- Lets an air cylinder swing on a frame. It is fixed to the cylinder's foot plate and turns in the frame.
- Datum: the rear face of a 66 mm long sleeve; z runs forward along the axle.
- The sleeve holds two Ø28 bushes, whose 2 mm flanges stand outside both ends. Their bores have a 1.5 mm chamfer at the flange.
- The foot plate is 9.53 mm thick, with the axle's centre line in its middle plane. A notch 38.3 mm wide is open toward the sleeve, from z = -3.5 back to -24.
- On one side of the plate the cylinder's head lies flat, with its nearest edge at z = -26. On the other its Ø45 boss stands out, with its nearest edge at z = -50.5.
- Force: 5.0 kN across the axle at z = -73.
- Forward limit: z = 90.
- The cylinder must come off for repair. 200 a year.

The axle is a cantilever, so bending rules. At the shoulder 5.0 kN acts on 70.5 mm, which gives 165 MPa in the Ø28 section, and about 190 MPa inside the first bush. Weldable S355 carries that. The shoulder has a 1.5 mm root radius to soften the step.

It is turned from Ø38.1 bar, which fits the notch. The full head is welded there, but that seam is only about 20 mm long. I therefore mill the head's rear half down to a tongue 14 mm thick, which lies along the plate's free side and gets its own weld. It ends at z = -47, 3.5 mm short of the boss.

The shoulder stands 0.5 mm off the rear bush. In front a groove for a 28 mm circlip, 0.5 mm beyond the other flange, keeps the axle in and lets it out for repair. The end is at z = 73.6.

CAD program (build123d, mm):

```python
"""Foot axle. Its head is welded into the foot's notch, and its tongue along the foot's underside, toward -y.

The sleeve's rear face, the brief's z = 0, is at z = 30 here.
"""

from build123d import *

PLATE = 9.53
LEAD = 0.5  # lead-in chamfer
POINT = 0.3  # a drill's point, in diameters
SHAFT_PLAY = 0.06
CLIP_PLAY = 0.5
PIN_END = 3.5
BUSH_FLANGE = 2
FRAME_BACK = 30
PIVOT_SLEEVE_D = 38.1
PIVOT_SLEEVE_L = 66
AXLE_D, AXLE_ROOT, AXLE_CLIP, AXLE_HEAD, AXLE_TONGUE = 28, 1.5, (26.6, 1.6, 1.5), 6, -17  # DIN 471; the tongue reaches under the foot
AXLE_SHOULDER = FRAME_BACK - BUSH_FLANGE - CLIP_PLAY
Z = Vector(0, 0, 1)
UP = (Align.CENTER, Align.CENTER, Align.MIN)
CUT = Mode.SUBTRACT


def at(origin, z=Z, x=None):
    return Plane(origin=origin, z_dir=z, x_dir=x).location


def half_section(points):
    """The outline (radius, z) of a turned piece."""
    with BuildSketch(Plane.XZ) as section:
        Polygon(*points, align=None)
    return section.sketch


def peg(d, start, along, long, mode=Mode.ADD):
    with Locations(Plane(origin=start, z_dir=along)):
        Cylinder(d / 2, long, align=UP, mode=mode)


def ring(outside, inside, z, high, mode=Mode.ADD):
    revolve(half_section([(inside / 2, z), (outside / 2, z), (outside / 2, z + high), (inside / 2, z + high)]), Axis.Z, mode=mode)


def drill(holes):
    for h in holes:
        r, tip = h.get("ream", h["d"]) / 2, POINT * h["d"]
        mouth = [(h["countersink"] / 2, 0), (r, h["countersink"] / 2 - r)] if "countersink" in h else [(r, 0)]
        bit = [(0, 0), *mouth, (r, h["depth"]), (0, h["depth"] + tip)]
        with BuildPart(mode=Mode.PRIVATE) as cutter:
            revolve(half_section(bit), Axis.Z)
        add(at(h["at"], h["along"]) * cutter.part, mode=CUT)
        if "tap" in h:
            peg(h["tap"], h["at"], h["along"], h["tap_depth"], CUT)


def solid(outline):
    return [(0, outline[0][1]), *outline, (0, outline[-1][1])]


def turned(outside, inside=None, grooves=(), holes=()):
    with BuildPart() as piece:
        revolve(half_section(outside + inside[::-1] if inside else solid(outside)), Axis.Z)
        for d, z, wide in grooves:
            ring(2 * max(r for r, _ in outside) + 2, d, z, wide, CUT)
        drill(holes)
    return piece.part


AXLE_R, AXLE_SEAT = (AXLE_D - SHAFT_PLAY) / 2, FRAME_BACK + PIVOT_SLEEVE_L + BUSH_FLANGE + CLIP_PLAY
AXLE_END = AXLE_SEAT + AXLE_CLIP[1] + PIN_END
AXLE_OUT = [(PIVOT_SLEEVE_D / 2 - LEAD, AXLE_TONGUE), (PIVOT_SLEEVE_D / 2, AXLE_TONGUE + LEAD), (PIVOT_SLEEVE_D / 2, AXLE_SHOULDER),
            (AXLE_R, AXLE_SHOULDER), (AXLE_R, AXLE_END - LEAD), (AXLE_R - LEAD, AXLE_END)]
AXLE_GROOVES = [(AXLE_CLIP[0], AXLE_SEAT, AXLE_CLIP[1])]

with BuildPart() as piece:
    add(turned(AXLE_OUT, None, AXLE_GROOVES))
    fillet(piece.edges().filter_by_position(Axis.Z, AXLE_SHOULDER, AXLE_SHOULDER).sort_by(SortBy.LENGTH)[0], AXLE_ROOT)
    with Locations((0, -PLATE / 2, AXLE_HEAD)):
        Box(PIVOT_SLEEVE_D, PIVOT_SLEEVE_D, AXLE_HEAD - AXLE_TONGUE, align=(Align.CENTER, Align.MIN, Align.MAX), mode=CUT)

result = piece.part
```
